The tube rims of a projection screen end squarely against upright posts, and each open end needs something for a screw to bite in. The aluminium tube measures 36 × 26 mm inside, with inner corners of 1 mm radius and 2 mm walls, and an M8 screw enters on its centre line and reaches 21 mm past the tube's end face. That face must stay flat against the post while the moving screen pulls with up to 500 N; twelve are needed a year, and rim and insert are painted together.

I want a threaded block that becomes part of the tube. Cut by laser from 20 mm plate, the plug gets its outline in one pass and the plate's thickness becomes its length. It measures 35.7 × 25.7 mm, which leaves 0.15 mm all round, so it slides in by hand. Its corners are rounded to 2 mm and clear the tube's 1 mm ones.

The plate is 6061-T6, which can be welded to the aluminium tube round the end and then dressed flush, so that the post still meets a flat face. An M8 thread runs right through on the centre line. Its 20 mm length is two and a half diameters, plenty for 500 N in aluminium, and the screw's tip can come out behind it. The thread is masked for painting.

CAD program (build123d, mm):

```python
"""Rim plug."""

from build123d import *

Z = Vector(0, 0, 1)
PITCH = {3: 0.5, 4: 0.7, 5: 0.8, 6: 1, 8: 1.25, 10: 1.5, 12: 1.75, 16: 2}
TUBE = 30  # outside height of the rim's tube; RIM_WIDE is its outside width
TUBE_WALL = 2
PLUG_LONG = 20  # tapped plug, welded into a tube's end and dressed flush
PLUG_PLAY = 0.3
RIM_WIDE = 40


def frame(origin, z=Z, x=None):
    return Location(Plane(origin=origin, x_dir=x, z_dir=z))


DRILLING = []  # a record of the holes; the shape does not depend on it


def sink_holes(points, way, section, **job):
    cutter = Solid.revolve(Face(Wire.make_polygon([(d / 2, 0, z) for d, z in section])), 360, Axis.Z)
    add([frame(p, Vector(way)) * cutter for p in points], mode=Mode.SUBTRACT)
    DRILLING.extend(dict(at=tuple(Vector(p)), along=tuple(Vector(way)), **job) for p in points)


def tapped(points, way, d, depth, pitch=None, through=False, drill_to=None):
    """Threads at the major diameter; in a blind one the tap drill goes three pitches further."""
    pitch = pitch or PITCH[d]
    core = round(d - pitch + 0.01, 1)
    end = depth if through else drill_to or depth + 3 * pitch
    floor = [(0, depth)] if through else [(core, depth), (core, end), (0, end + 0.3 * core)]
    sink_holes(points, way, [(0, 0), (d, 0), (d, depth), *floor], d=core, depth=end, tap=d, pitch=pitch, tap_depth=depth, blind=not through)


wide = RIM_WIDE
high = TUBE

with BuildPart() as p:
    with BuildSketch():
        RectangleRounded(wide - 2 * TUBE_WALL - PLUG_PLAY, high - 2 * TUBE_WALL - PLUG_PLAY, 2)
    extrude(amount=-PLUG_LONG)
    tapped([(0, 0, 0)], -Z, 8, PLUG_LONG, through=True)

result = p.part
```
